Design the starboard half of the bridge that joins two sloping tail panels of an unmanned aircraft. Datum: the leading edge on the centre plane; x aft, y out, z up.

- Section: symmetrical, 312 mm chord, 33.1 mm (10.6%) thick over the panel's skins.
- Panel end: its leading edge is at y 141.4, z −17.3, and the panel slopes down 36°. Its 1 mm skins need a seat inside them, between a leading strip ending at x 9.1 and a spar at x 224.
- A 16 mm spar tube at x 75 reaches 27.5 mm into this part.
- Port half: two 8 mm dowels on the chord plane at x 75 and 165, 20 mm into each half. Keep 0.2 mm off the centre plane.
- Two latches on top, at x 50 and 200, each with 2.2 mm screws at y 11 and 36.

A panel carries up to 86 N of air load; about half arrives here. Used outdoors. 100 a year.

The part is a bent, hollow aerofoil with sockets at both ends. At 100 a year I print it in PA12 powder and paint it, which needs no mould or cores.

It runs straight for 98 mm, bends 36° on a 60 mm radius and runs another 10 mm to the panel. The shell is 0.9 mm thick. A web stands at each dowel station, x 75 and 165, so the 43 N passes into both faces.

The dowel sockets are 8.1 mm, 20.5 mm deep, in 13 mm bosses. A lip reaches 10 mm into the panel, 0.1 mm inside its skins for glue. The spar's socket is 16.2 mm wide and 28 mm deep. Two long openings through the lip save weight and let the loose powder out.

Under each latch screw is an 8 mm post with a 1.7 mm pilot hole.

CAD program (FreeCAD, mm):

```python
"""Starboard tail top."""

import math

import FreeCAD as App
import Part
from FreeCAD import Vector

BOND = 0.1      # glue line
SKIN = 1                                # birch aircraft plywood with its grain at 45 degrees to the span, for torsion
NOSE_LAND = 0.026
WEDGE = 0.7                             # aft of this share of the chord both faces are flat
TAIL_CHORD, TAIL_THICK = 312, 0.1
TAIL_FLAT, TAIL_SLOPE, KNEE_R, KNEE_RUN = 98, 36, 60, 10
TAIL_LATCH_X = (50, 200)
LATCH_HOLES = (-11, -36)
TAIL_SPAR_X, TAIL_SPAR_D, TAIL_SPAR_IN, TAIL_REAR_X = 75, 16, 28, 224
LIP = 10
TAIL_DOWELS = (TAIL_SPAR_X, 165)
PRINT_WALL = 0.9
SPANWISE = Vector(0, 1, 0)


def shift(x, y, z):
    return App.Placement(Vector(x, y, z), App.Rotation())


def bent(radius, angle):
    """The step along the tail's span round a downward bend."""
    turn = App.Placement(Vector(), App.Rotation(Vector(1, 0, 0), -angle))
    return shift(0, 0, -radius) * turn * shift(0, 0, radius)


KNEE = shift(0, TAIL_FLAT, 0) * bent(KNEE_R, TAIL_SLOPE) * shift(0, KNEE_RUN, 0)


def foil(u, side, out=0.0):
    """A point of an aerofoil in the XZ plane with a NACA four-digit nose, whose skin is SKIN thick: on the skin's inside, or out from it. u runs from 0 at the nose to 1 at the tail; side 1 is the upper face."""
    def on(v):
        f = v * v
        if f < 0.3:
            half = 5 * (0.2969 * v - math.copysign(0.126 * f + 0.3516 * f ** 2 - 0.2843 * f ** 3 + 0.1036 * f ** 4, v))
        else:
            aft = min(f, WEDGE) - 0.3
            half = (1 - aft * (aft + 2 * max(f - WEDGE, 0)) / ((WEDGE - 0.3) * (2 - WEDGE - 0.3))) / 2
        return SKIN + (TAIL_CHORD - SKIN) * f, (TAIL_CHORD - SKIN) * side * TAIL_THICK * half

    (x, z), (xa, za), (xb, zb) = on(u), on(u - 1e-4), on(u + 1e-4)
    if u >= 1:
        return Vector(x, 0, side * out)
    run = math.hypot(xb - xa, zb - za)
    return Vector(x - side * out * (zb - za) / run, 0, z + side * out * (xb - xa) / run)


def foil_u(x):
    return math.sqrt((x - SKIN) / (TAIL_CHORD - SKIN))


def foil_edge(side, out, first, last, place):
    """One face of the aerofoil as a spline."""
    points = [place.multVec(foil(first + (last - first) * k / 16, side, out)) for k in range(17)]
    curve = Part.BSplineCurve()
    curve.interpolate(Points=points, Parameters=[float(k) for k in range(17)])
    return curve


def tail_wire(place, out=SKIN, start=None, end=None):
    """The closed aerofoil from x = start to x = end, cut square where it starts or ends short."""
    first = foil_u(start) if start else 0.0
    last = foil_u(end) if end else 1.0
    upper, lower = (foil_edge(side, out, first, last, place) for side in (1, -1))
    edges = [upper.toShape(), Part.makeLine(upper.EndPoint, lower.EndPoint), lower.toShape()]
    if first:
        edges.append(Part.makeLine(lower.StartPoint, upper.StartPoint))
    return Part.Wire(edges)


def seat(x):
    """The point on the outside of the upper skin at the root, and the direction square to the skin there."""
    chordwise = foil(foil_u(x + 0.5), 1) - foil(foil_u(x - 0.5), 1)
    return foil(foil_u(x), 1, SKIN), chordwise.cross(SPANWISE).normalize()


def peg(base, axis, d, z0, z1):
    """A cylinder along an axis, from z0 to z1 off its base point."""
    return Part.makeCylinder(d / 2, z1 - z0, base + axis * z0, axis)


def teardrop(a, ra, b, rb):
    """Two circles in the XZ plane and the belt round them."""
    along = (b - a).normalize()
    lean = (ra - rb) / (b - a).Length
    left, right = (along * lean + Vector(-along.z, 0, along.x) * (s * math.sqrt(1 - lean ** 2)) for s in (1, -1))
    return Part.Face(Part.Wire([
        Part.makeLine(a + right * ra, b + right * rb),
        Part.Arc(b + right * rb, b + along * rb, b + left * rb).toShape(),
        Part.makeLine(b + left * rb, a + left * ra),
        Part.Arc(a + left * ra, a - along * ra, a + right * ra).toShape(),
    ]))


def lightening(x0, x1, margin=7):
    r0, r1 = (round(foil(foil_u(x), 1).z - margin) for x in (x0, x1))
    return teardrop(Vector(x0, 0, 0), r0, Vector(x1, 0, 0), r1)


def tail_bend(start, run, radius, angle, run_out, hollow=False):
    """The tail's section, or the room inside it, swept along a straight, round a bend and along another straight."""
    a, m, b = (start * shift(0, run, 0) * bent(radius, angle * k / 2) for k in range(3))
    path = Part.Wire([
        Part.makeLine(start.Base, a.Base),
        Part.Arc(a.Base, m.Base, b.Base).toShape(),
        Part.makeLine(b.Base, b.multVec(Vector(0, run_out, 0))),
    ])
    section = tail_wire(start, SKIN - PRINT_WALL, 4, TAIL_CHORD - 14) if hollow else tail_wire(start)
    return path.makePipeShell([section], True, False)


def web(x):
    """A wall across a printed shell at a station."""
    return Part.makeBox(PRINT_WALL, 400, 300, Vector(x - PRINT_WALL / 2, -200, -100))


def tail_lip(place):
    """The lip that the panel's skins are bonded to, with the socket for its spar; then what is cut from them."""
    base = place.multVec(Vector(TAIL_SPAR_X, 0, 0))
    axis = place.Rotation.multVec(SPANWISE)
    nose_end = SKIN + (TAIL_CHORD - SKIN) * NOSE_LAND   # the x of the leading strip's back
    section = tail_wire(place * shift(0, -1, 0), -BOND, nose_end + BOND, TAIL_REAR_X - BOND)
    lip = Part.Face(section).extrude(axis * (LIP + 1))
    holes = []
    for x0, x1 in ((22, 50), (100, 212)):
        face = lightening(x0, x1, 2).transformed((place * shift(0, -5, 0)).toMatrix())
        holes.append(face.extrude(axis * (LIP + 1 + 5)))
    return ([lip, peg(base, axis, TAIL_SPAR_D + 5, -TAIL_SPAR_IN - 2, 0)],
            [peg(base, axis, TAIL_SPAR_D + 2 * BOND, -TAIL_SPAR_IN, LIP + 1), *holes])


screws = []
for x in TAIL_LATCH_X:
    point, normal = seat(x)
    screws += [(point - SPANWISE * hole, normal) for hole in LATCH_HOLES]

lip, ways = tail_lip(KNEE)
dowels = [(Vector(x, 0, 0), SPANWISE) for x in TAIL_DOWELS]

top = tail_bend(shift(0, 0.2, 0), TAIL_FLAT - 0.2, KNEE_R, TAIL_SLOPE, KNEE_RUN)
room = tail_bend(shift(0, 2, 0), TAIL_FLAT - 2, KNEE_R, TAIL_SLOPE, KNEE_RUN - 1.5, hollow=True)
top = top.cut(room.cut([web(x) for x in TAIL_DOWELS]))
top = top.fuse([*lip, *(peg(*place, 13, 1, 23) for place in dowels), *(peg(*place, 8, -8, -0.6) for place in screws)])
top = top.cut([*ways, *(peg(*place, 8.1, -1, 20.5) for place in dowels), *(peg(*place, 1.7, -9, 1) for place in screws)])

result = top.removeSplitter()
Part.show(result)
```
